This part joins a small panning camera head to the controller board that hangs beneath it. Positions are in mm from the pan axis, with x toward the controller's power jack.

- Controller, 53.3 wide: four Ø5 standoffs below, each held by an M2.5 screw from above, at (26, −24.15), (24.8, 24.15), (−26, −19.05) and (−26, 8.95).
- Servo horn, a Ø21 disc on the top face: four 2.2 mm thread-forming screws from below, on an 8 mm radius, starting on the x axis.
- The horn's centre screw, with a head Ø3.5 × 1.3, is fitted from below after this part is in place. A flat cable runs underneath and must not catch on it.
- Users may add feet with M2.5 screws at the corners of a 52 × 38.1 rectangle centred on the axis.
- Load: a 50 g head, and up to 2 N sideways about 50 mm up.
- Indoor use; 3,000 a year.

Everything here is a hole in a flat plate, so I cut it by laser from 1.6 mm acetal sheet, with no tool to pay for and no second operation.

The plate is 58 mm long, which leaves 3 mm from the outermost hole centres to each end, and 53.3 mm wide like the controller. The standoff holes are Ø2.7 for M2.5. One foot position falls on a standoff, so only three more holes complete the rectangle.

The four horn holes are Ø2.3, which lets the 2.2 mm screws pass freely and pull the horn tight. The middle hole is Ø5.5. The centre screw's head passes through it and bears on the horn itself, and at 1.3 mm high it stays within the 1.6 mm plate, clear of the cable.

The load is slight: 2 N at 50 mm is 0.1 N m, spread over the Ø21 disc.

The model, in build123d:

```python
"""Base plate."""

from build123d import *

UNO_W = 53.3
UNO_HOLES = [(14, 2.5), (15.2, 50.8), (66, 7.6), (66, 35.6)]
UNO_X = 40  # from the pan axis to the edge at the jack
THIN = 1.6
BASE_L, BASE_W = 58, UNO_W
BASE_HOLE_D, BASE_CENTRE_D = 2.7, 5.5
FOOT_X, FOOT_Y = 26, 19.05  # spare holes for feet; one of the four is a standoff's
BASE_HOLES = [(UNO_X - u, v - UNO_W / 2) for u, v in UNO_HOLES]
SPARE_HOLES = [(-FOOT_X, FOOT_Y), (FOOT_X, FOOT_Y), (FOOT_X, -FOOT_Y)]
DISC_SCREW_R = 8
DISC_SCREWS = 4
TAPPING_CLEAR = 2.3

with BuildPart() as plate:
    with BuildSketch():
        Rectangle(BASE_L, BASE_W)
        with Locations(*BASE_HOLES, *SPARE_HOLES):  # the Arduino Uno's hole pattern, and the feet
            Circle(BASE_HOLE_D / 2, mode=Mode.SUBTRACT)
        Circle(BASE_CENTRE_D / 2, mode=Mode.SUBTRACT)  # takes the head of the horn's screw
        with PolarLocations(DISC_SCREW_R, DISC_SCREWS):
            Circle(TAPPING_CLEAR / 2, mode=Mode.SUBTRACT)
    extrude(amount=THIN)

result = plate.part
```
